The body of a handheld 220 V homogenizer splits through the motor's axis; this is its rear half. Sizes in mm; x runs back from the probe adapter's seat.
- Front half: bosses for 2.9 screws, with spigots 5 across and 1 high, at (25.5, ±11.5), (83.5, ±21), (138, ±14.5); seam lip 0.9 thick, 1.5 high.
- Hold half of: nose piece (15.2 neck from 2 to 4.2, 16 × 15.2 block to 15.5); bearing 16 × 5 at 17; air guide 42 × 1.2, 40.6 over flats, at 42.5; motor field 42, 36 over flats, 51 to 77; brush holders 10, flats 7, at 94.5; silicone cup 12.4 at 101.
- Live board 8.6 from seam, screws (130, ±13.8); cord 5.6, clamp screws (137.5, ±6.5); boot neck 10.5 at 146.5.
- Air enters behind 105, leaves near 39.5.
- Nose cover, 1.55 thick, snaps over the front, to x = 21 on the flanks and 31 on the crown. Brush caps, 13 across, pass the flanks at 94.5. Fan, 35 across, turns from 33.5 to 42.
- 10 N sideways at x = -171.
- Double insulation; 70% ethanol; 65 wide at most; 5,000 yearly.

This half has to carry the motor and insulate it at once. I mould it in flame-retardant glass-filled nylon, because a metal body would need a second, insulating shell inside.

The wall is 2.2 mm, but 1.76 mm where it steps down under the nose cover. Ribs across it are notched to the bought parts, and the notches for bearing and field are 0.05 mm tight, so closing the halves clamps both. The front wall and the rib at x = 15.5 trap the nose piece's block lengthwise.

Only the front pair of spigot seats fits closely, at 5.2 mm. The other four are 5.8 mm, so small errors in boss spacing do not stop the halves closing. A rebate along the seam takes the front half's lip.

Air enters through five slots and a tail slot. A 1.2 mm slat stands behind each of the five and screens the live board. Two ducts, 4.6 mm wide, let air past the rear bearing's rib. The ribs have 0.6° draft for release.

The model, in build123d:

```python
"""Back housing."""

import math
from functools import cache
from build123d import *

BODY = [(-4, 12.5, 12.5), (0.5, 14.5, 14.5), (9.5, 18, 17.5), (20, 21.5, 20.5), (31, 23.5, 22), (44, 24.5, 23),
        (62, 25.5, 23.5), (86, 26.5, 24), (98, 26.5, 24), (117, 24.5, 23), (125, 23, 22), (136, 21.5, 20),
        (141, 20, 18.5), (144.3, 16, 15), (146.5, 10, 9.5)]  # x, half width, half depth
WALL = 2.2
COVER = 1.6
DRAFT = 0.6
TALL = 30
TAIL = BODY[-1][0]
RING_T = 2
NECK_D, BLOCK_W, BLOCK_R, BLOCK_END, NOSE_RIBS = 15.2, 16, 4.4, 15.5, (6.5, 10)  # the nose piece's seat in the housing
COVER_SIDE = 21
TONGUE_X = 31
TONGUE_Y = 16.5
BARB_X, BARB_L, BARB_Y, BARB_Z, BARB_H = 5.6, 2.2, 12.7, 10.1, 0.65  # the cover rides over them on its own taper
SIDE_BAND = [(36, 0), (103, 0), (102.5, 8.5), (36.5, 14)]  # x, z
PAD = [(21, 17.7, 16, 21.8, 11.5, 22.6), (43, 19.8, 17.5, 24.5, 12.5, 25.3)]  # x, the crest's y and z, the shoulder's y and z, y at the seam
PAD_SIDE, PAD_HOLLOW = [(22, 0), (42, 0), (41.5, 12), (37, 18), (23, 18)], [(25, 0), (39, 0), (38.5, 14), (25.5, 10)]  # x, z
PAD_RIBS, PAD_RIB_W, PAD_RIB_H = (24, 41.2), 2, 0.6
GRIPS, GRIP_R = [(104.5, 26.5, 1.8), (114, 25, 1.8), (122, 23.5, 1.8), (130, 22, 1.8)], 10  # x, y, radius
CROWN = [(42, 11.5), (90.5, 14)]  # outlines in plan give the +y half
VENT_X, VENT_L, VENT_W, VENT_DEEP = 39.5, 3.5, 22, 3.2
SCOOP_X, SCOOP_W, SCOOP_Z, SCOOP_DEEP, SCOOP_SLOPE = 33.5, 24.4, 22.2, 0.9, 15  # where its bevelled sides meet the crown
INLET_X, INLET_PITCH, INLETS, INLET_W, INLET_L, TAIL_INLET_X = 109.5, 5.4, 5, 2.2, 20, 142.3
SLAT_Z, SLAT_STEP, SLAT_T, SHUT_OFF = 17.2, 0.6, 1.2, 3  # a slat behind each inlet hides the board
DUCT_Y, DUCT_W, DUCT_H = 11.3, 4.6, 13  # air and leads pass the rear bearing's rib
SCREWS = [(x, side * y) for x, y in ((25.5, 11.5), (83.5, 21), (138, 14.5)) for side in (1, -1)]
LIP_X, LIP_IN, LIP_T, LIP_H, LIP_PLAY = 33, 1.25, 0.9, 1.5, 0.12  # the halves overlap along the seam
BOSS_D, PILOT_D, CLEAR_D, HEAD_D, SEAT_Z, SPIGOT_D, SPIGOT_H = 6, 2.5, 3.4, 6.2, 3.5, 5, 1
SPIGOT_PLAY = [0.2] * 2 + [0.8] * 4  # the pair at the front bearing locates the halves
FIELD_X = 51
FIELD_L = 26
FIELD_D = 42
FIELD_FLAT = 36
FRONT_X = 17
FRONT_BEARING = (8, 16, 5)
REAR_X = 101
CUP_SEAT = 12
RIB_T = 2.6
REAR_RIB_T = 3
PINCH = 0.05
FAN_X = 33.5
BAFFLE_X = 42.5
BAFFLE_T = 1.2
BAFFLE_FLAT = 40.6
BRUSH_X = 94.5
HOLDER_D = 10
HOLDER_FLATS, HOLDER_RIB_Y, HOLDER_RIB_T = 7, 15.5, 3
CAP_D = 13
CAP_Y = 19.5
BOARD, BOARD_Z, BOARD_T = [(106, 21.2), (133, 17.2)], -7, 1.6
BOARD_SCREWS = [(130, 13.8), (130, -13.8)]
POT_X = 111
CORD_D = 5.6
CLAMP_X = 137.5
CLAMP_Y = 6.5
CLAMP_BITE = 0.8
BOOT_NECK = 10.5


def stations(inset):
    """Evenly spaced rows of the body, set in from its outside."""
    line = Edge.make_spline([Vector(row) for row in BODY])
    for k in range(33):
        (x, w, h), (along, out, _) = line @ (k / 32), line % (k / 32)
        slope = math.atan2(out, along)
        yield x + inset * math.sin(slope), w - inset * math.cos(slope), h - inset * math.cos(slope)


@cache
def skin(inset):
    """Half of the flowing body, set in from its outside."""
    sections = []
    for x, w, h in stations(inset):
        full = 0.25 + 0.25 * (1 - math.cos(math.pi * min(max(x, 0) / 40, 1)))  # round at the nose, fuller behind
        poles = [(w, 0), (w - 0.02 * h, 0.8 * h), (full * w, 1.2 * h)]
        arc = Edge.make_bezier(*[(x - 0.015 * z, y, z) for y, z in poles + [(-y, z) for y, z in poles[::-1]]])
        sections.append(Wire([arc, Edge.make_line(arc @ 1, arc @ 0)]))
    return Solid.make_loft(sections)


def plan(half, corners=(), grow=0):
    """An outline that is symmetric about the spindle, with its first corners rounded, and grown all round."""
    with BuildSketch() as outline:
        Polygon(*(half + [(x, -y) for x, y in half[::-1] if y])[::-1], align=None)
        for corner, radius in zip(half, corners):
            fillet(outline.vertices().filter_by(lambda v: math.dist((v.X, abs(v.Y)), corner) < 0.01), radius)
        if grow:
            offset(amount=grow)
    return outline.face()


def prism(outline, z=0, top=TALL, taper=0):
    face = outline.face().moved(Pos(0, 0, z))
    return Solid.extrude_taper(face, (0, 0, top - z), taper) if taper else Solid.extrude(face, (0, 0, top - z))


def block(x, y, length, width, z=0, top=TALL, taper=0):
    return prism(Face.make_rect(length, width).moved(Pos(x, y)), z, top, taper)


def post(x, y, d, z=0, top=TALL, taper=0):
    """A round boss, peg or hole that is d across at z."""
    plane, lean = Plane.XY.shift_origin((x, y, 0)).offset(z), (top - z) * math.tan(math.radians(taper))
    return Solid.make_cone(d / 2, d / 2 - lean, top - z, plane) if taper else Solid.make_cylinder(d / 2, top - z, plane)


def rod(d, x0, x1):
    return Solid.make_cylinder(d / 2, x1 - x0, Plane.YZ.offset(x0))


def across(points, width=2 * TALL, y=0):
    """A side view (x, z), drawn across the body."""
    return Solid.extrude(Face(Wire.make_polygon([(x, y - width / 2, z) for x, z in points])), (0, width, 0))


def mirrored(half):
    return half + [(-y, z) for y, z in half[::-1] if y]


def grip(x, y, radius, side):
    """A rounded rib on the flank, which fades into the body."""
    return Solid.revolve(Face(Wire.make_circle(radius, Plane((x, side * y, 0)))), 70, Axis((x, side * (y - GRIP_R), 0), (side, 0, 0)))


def pads(side_view, grow=0):
    """The bevelled block on each flank beside the nose, grown outward."""
    sections = []
    for x, crest, top, shoulder, low, seam in PAD:
        outline = Wire.make_polygon([(x, y + grow, z and z + 0.6 * grow) for y, z in ((crest - 0.5, 0), (seam, 0), (shoulder, low), (crest, top))])
        sections.append(Face(outline).fillet_2d(1, outline.vertices().sort_by(Axis.Z)[2:]).outer_wire())
    pad = (Solid.make_loft(sections, ruled=True) & across(side_view)).solid()
    return [pad, pad.mirror(Plane.XZ)]


def nose_zone(grow=0):
    """Where the nose cover lies over the housing."""
    side, tongue = COVER_SIDE + grow, TONGUE_Y + grow
    return prism(plan([(-20, TALL), (side, TALL), (side, tongue + 0.5), (TONGUE_X + grow, tongue)]), taper=-DRAFT)


@cache
def hull(inset):
    """The body, stepped down under the nose cover and cut off at the nose's shoulder."""
    nose = block(0, 0, 2 * (TONGUE_X + inset / 2), 80, taper=-DRAFT) if inset else nose_zone()
    return skin(inset) - (nose - skin(0.8 * inset + COVER)) - block(RING_T + inset - 20, 0, 40, 80)


def scoop():
    """A bevelled ramp that leads down into the vent."""
    with BuildPart() as ramp:
        with BuildSketch(Plane.XY.offset(SCOOP_Z - 4.5)):
            with Locations((SCOOP_X + 4.5, 0)):
                RectangleRounded(8, SCOOP_W - 9, 0.5, align=(Align.MIN, Align.CENTER))
        extrude(amount=7, taper=-45)
        split(bisect_by=Plane.YZ.offset(VENT_X - 1), keep=Keep.BOTTOM)
        add(skin(SCOOP_DEEP).rotate(Axis((SCOOP_X, 0, SCOOP_Z), (0, 1, 0)), SCOOP_SLOPE), mode=Mode.SUBTRACT)
    return ramp.part


def lip(grow, z, top):
    """A band along the seam, broken at the brush caps and the cord boot."""
    with BuildPart() as band:
        with BuildSketch(Plane.XY.offset(z)):
            for inset, mode in ((LIP_IN - grow, Mode.ADD), (LIP_IN + LIP_T + 2 * grow, Mode.SUBTRACT)):
                with BuildLine():
                    left, right = (Spline([(x, side * w) for x, w, _ in stations(inset)], mode=Mode.PRIVATE) for side in (1, -1))
                    add([left, right])
                    Line(left @ 0, right @ 0)
                    Line(left @ 1, right @ 1)
                make_face(mode=mode)
        extrude(amount=top - z, dir=(0, 0, 1))
        add([block(0, 0, 2 * (LIP_X - grow), 80, -5), block(BRUSH_X, 0, CAP_D + 0.8 - 12 * grow, 80, -5),
             block(TAIL, 0, 10, BOOT_NECK + 0.4 - 12 * grow, -5)], mode=Mode.SUBTRACT)
    return band.part


def webs():
    """They tie the middle bosses to the wall."""
    return [block(x, math.copysign(abs(y) + BOSS_D / 2, y), 3.5, 3, taper=-DRAFT) for x, y in SCREWS[2:4]]


def inlets():
    return [block(INLET_X + k * INLET_PITCH, 0, INLET_W, INLET_L, SLAT_Z - k * SLAT_STEP, taper=-SHUT_OFF) for k in range(INLETS)]


def field_outline(grow, x0, x1):
    return rod(FIELD_D + 2 * grow, x0, x1) & block((x0 + x1) / 2, 0, 99, 99, -FIELD_FLAT / 2 - grow, FIELD_FLAT / 2 + grow)


def baffle_outline(grow):
    """The air guide's rim; its flats key it in the housing's groove."""
    return rod(FIELD_D + 2 * grow, BAFFLE_X - grow, BAFFLE_X + BAFFLE_T + grow) & block(BAFFLE_X, 0, 99, 99, -BAFFLE_FLAT / 2 - grow, BAFFLE_FLAT / 2 + grow)


def nose_block(x0, x1):
    """The rounded square that takes the adapter's torque into the housing."""
    with BuildPart() as square:
        with BuildSketch(Plane.YZ.offset(x0)) as section:
            Polygon(*[(y * (BLOCK_W / 2 - 0.15 * abs(z)), z * NECK_D / 2) for y, z in ((1, 0), (1, 1), (-1, 1), (-1, 0), (-1, -1), (1, -1))], align=None)
            fillet(section.vertices().filter_by(lambda v: abs(v.Y) > 1), BLOCK_R)
        extrude(amount=x1 - x0)
    return square.part


def cross_hole(d):
    """Through both flanks, in line with the brushes."""
    return Solid.make_cylinder(d / 2, 4 * TALL, Plane((BRUSH_X, -2 * TALL, 0), z_dir=(0, 1, 0)))


@cache
def shell():
    """What both housing halves share, with its open side on z = 0."""
    front_end, field_end = FRONT_X + FRONT_BEARING[2], FIELD_X + FIELD_L
    with BuildPart() as ribs:
        add([block(x, 0, RIB_T, 60, taper=-DRAFT) for x in (FRONT_X, front_end, FIELD_X, field_end)])
        add([block(BLOCK_END, 0, RIB_T, 60, taper=-DRAFT), *[block(x, 0, 1.6, 60, taper=-DRAFT) for x in NOSE_RIBS]])
        add(block(BAFFLE_X + BAFFLE_T / 2, 0, BAFFLE_T + 2.4, 60, taper=-DRAFT) - block(BAFFLE_X, 0, 10, VENT_W + 2, taper=DRAFT))
        add(block(REAR_X + REAR_RIB_T / 2, 0, REAR_RIB_T - 0.2, 2 * HOLDER_RIB_Y + HOLDER_RIB_T - 0.3, taper=-DRAFT))
        add([block(BRUSH_X + 1, y, 14, HOLDER_RIB_T - 0.3, taper=-DRAFT) for y in (HOLDER_RIB_Y, -HOLDER_RIB_Y)])
        add(hull(WALL / 2), mode=Mode.INTERSECT)
        add([nose_block(0, BLOCK_END), rod(FRONT_BEARING[1] - 2.5, 0, FAN_X), rod(FRONT_BEARING[1] - PINCH, FRONT_X, front_end), baffle_outline(0.1),
             rod(FIELD_D - 3, FAN_X, field_end + 3), field_outline(-PINCH / 2, FIELD_X, field_end), rod(CUP_SEAT, BRUSH_X, POT_X),
             block(BRUSH_X, 0, HOLDER_FLATS + 0.1, 60, 0, HOLDER_D / 2, DRAFT)], mode=Mode.SUBTRACT)
        add([block(REAR_X + REAR_RIB_T / 2, y, REAR_RIB_T + 2, DUCT_W, 0, DUCT_H, DRAFT) for y in (DUCT_Y, -DUCT_Y)], mode=Mode.SUBTRACT)
    with BuildPart() as half:
        add(hull(0))
        add(skin(-0.35) & across(SIDE_BAND))
        add(pads(PAD_SIDE))
        for x in PAD_RIBS:
            add(pads([(x + dx, z) for dx, z in mirrored([(PAD_RIB_W / 2, 0), (PAD_RIB_W / 2 - 0.4, PAD[0][4])])], PAD_RIB_H))
        add([grip(*rib, side) for rib in GRIPS for side in (1, -1)])
        add(skin(-0.35) & prism(plan(CROWN)))
        add(block(BARB_X, BARB_Y - 2, BARB_L, 4, BARB_Z - 3, BARB_Z) & skin(COVER - BARB_H))
        add(hull(WALL), mode=Mode.SUBTRACT)
        add(pads(PAD_HOLLOW, -WALL - 0.7), mode=Mode.SUBTRACT)
        add(ribs.part)
        ceiling = half.faces().sort_by_distance((BRUSH_X, 0, FIELD_D / 2))[0]
        fillet(ceiling.inner_wires().edges(), WALL / 2)  # where the tall rear ribs meet the wall
        add((block(SCOOP_X + 1.5, 0, 7, VENT_W - 0.6, 15, taper=-DRAFT) & skin(WALL - 0.3)) - skin(VENT_DEEP))  # backs the scoop
        add([scoop(), block(VENT_X, 0, VENT_L, VENT_W, 15, taper=-DRAFT)], mode=Mode.SUBTRACT)
        add([rod(NECK_D, 0, RING_T + 3), rod(BOOT_NECK, TAIL - 5, TAIL + 1)], mode=Mode.SUBTRACT)
        add(cross_hole(CAP_D + 0.4) - block(BRUSH_X, 0, 20, 2 * CAP_Y, -10), mode=Mode.SUBTRACT)
    return half.part


deck = BOARD_T - BOARD_Z
with BuildPart() as inside:
    add([*[post(x, y, HEAD_D + 2.6, taper=-DRAFT) for x, y in SCREWS], *webs()])
    add([post(CLAMP_X, y, BOSS_D, taper=-DRAFT) for y in (CLAMP_Y, -CLAMP_Y)])
    add(block(CLAMP_X, 0, RIB_T, 44, taper=-DRAFT))
    add([post(x, y, 4.6, deck, taper=-DRAFT) for x, y in BOARD_SCREWS])
    add(block(BOARD[0][0] - 1, 0, 4.4, 1.6, deck, taper=-DRAFT))
    add([block(INLET_X + k * INLET_PITCH, 0, INLET_W - 0.1, INLET_L + 3.6, SLAT_Z - k * SLAT_STEP - SLAT_T, taper=-DRAFT) for k in range(INLETS)])
    add(hull(WALL / 2), mode=Mode.INTERSECT)
    add([post(CLAMP_X, y, PILOT_D, 0, 16.5, DRAFT) for y in (CLAMP_Y, -CLAMP_Y)], mode=Mode.SUBTRACT)
    add([post(x, y, 1.75, deck, deck + 6) for x, y in BOARD_SCREWS], mode=Mode.SUBTRACT)
    add(rod(CORD_D - CLAMP_BITE, CLAMP_X - 5, CLAMP_X + 5), mode=Mode.SUBTRACT)
with BuildPart() as housing:
    add(shell())
    add(inside.part)
    for (x, y), play in zip(SCREWS, SPIGOT_PLAY):
        add([post(x, y, HEAD_D, SEAT_Z, taper=-DRAFT), post(x, y, CLEAR_D), post(x, y, SPIGOT_D + play, 0, SPIGOT_H + 0.1)], mode=Mode.SUBTRACT)
    for x, y in SCREWS[2:4]:  # the middle spigots' seats open into the lip's groove
        add(block(x, math.copysign(abs(y) + 2, y), 4.4, 3.2, 0, SPIGOT_H + 0.1), mode=Mode.SUBTRACT)
    add([*inlets(), block(TAIL_INLET_X, 0, INLET_W, INLET_L - 4, 7, taper=-DRAFT), lip(LIP_PLAY, -1, LIP_H + 0.2)], mode=Mode.SUBTRACT)

result = housing.part
```
